Wanted: the top plate of a battery holder in a camera dolly, which also carries the power board.

The holder is a square tube, 100 mm outside and 94 mm inside. Its axis is the datum. Four M5 rods come up inside it at (±41, ±41) and clamp the plate down. The board, 96 × 70 mm, stands above on four bought standoffs with M3 studs, 6 mm long, at (±44, ±31). Twelve leads of 3 to 3.6 mm go from the board down into the tube, six at the front and six at the back, without their plugs; they pass the board's edges, which are at y = ±35.

The board weighs little; the clamp force is the only real load. It is dry under a cover, with 5 m/s² of acceleration. Twelve a year.

It's a flat plate with holes, so I have it laser-cut from 3 mm 6061 and only tap the threads and round the slots' edges afterwards. The model has the M3 holes at 2.5 mm, the tap drill's size, and so must the cutting file: cut at the thread's full 3 mm, they would leave the tap nothing to bite.

The outline is 104 mm square with 4 mm corners, 2 mm over the tube on each side, so it rests on the rim all round. Four 5.5 mm holes pass the rods. Those stand just inside the tube's corners, so the nuts press close to the rim and hardly bend the plate.

The standoffs screw straight into four M3 threads. 3 mm gives them six turns, and the rest of each stud hangs free inside the tube.

Two slots, 44 × 9 mm, lie at y = ±41, midway between the board's edge and the tube's inner wall, 1.5 mm clear of each. At ±43 they would bare 0.5 mm of the tube's rim, and the leads would rub on its sharp edge. Six leads side by side need at most 22 mm, so each slot has room to keep the pairs apart. The edges are anodised with the rest, but that doesn't blunt them: left as cut, they could chafe through the leads and short the batteries. So both edges of each slot are rounded to 0.5 mm before anodising, and I ask the wiring's designer for a shrunk-on sleeve on each lead where it passes, 30 mm long with a 0.5 mm wall. Six sleeved leads take at most 28 mm of the slot's 44.

The model, in CadQuery:

```python
"""Core lid."""

import cadquery as cq

CORE = 100
CORE_LID = 3
CORE_ROD = 41
CORE_SLOT = (44, 9)
CORE_SLOT_Y = 41
CORE_SLOT_EDGE = 0.5  # rounded after cutting and before anodising, to spare the leads
BOARD_EDGE = 4
POWER_BOARD = (96, 70)
CLEAR = {2: 2.4, 2.5: 2.9, 3: 3.4, 4: 4.5, 5: 5.5, 8: 9}
BOTH = (-1, 1)


def corners(width, height):
    return [(x * width / 2, y * height / 2) for x in BOTH for y in BOTH]


def board_holes(size):
    return corners(size[0] - 2 * BOARD_EDGE, size[1] - 2 * BOARD_EDGE)


lid = (
    cq.Workplane("XY")
    .box(CORE + 4, CORE + 4, CORE_LID, centered=(True, True, False))
    .edges("|Z")
    .fillet(4)
)
lid = (
    lid.faces(">Z")
    .workplane(origin=(0, 0, CORE_LID))
    .pushPoints(corners(2 * CORE_ROD, 2 * CORE_ROD))
    .hole(CLEAR[5])
)
lid = (
    lid.faces(">Z")
    .workplane(origin=(0, 0, CORE_LID))
    .pushPoints(board_holes(POWER_BOARD))
    .hole(2.5)  # to be tapped M3
)
lid = (
    lid.faces(">Z")
    .workplane(origin=(0, 0, CORE_LID))
    .pushPoints([(0, s * CORE_SLOT_Y) for s in BOTH])
    .slot2D(*CORE_SLOT)
    .cutThruAll()
)

slot_x = CORE_SLOT[0] / 2 + 1
slot_y = CORE_SLOT_Y + CORE_SLOT[1] / 2 + 1
slots = cq.selectors.BoxSelector(
    (-slot_x, -slot_y, -1), (slot_x, slot_y, CORE_LID + 1), boundingbox=True
)
lid = lid.faces("|Z").edges(slots).fillet(CORE_SLOT_EDGE)

result = lid
```
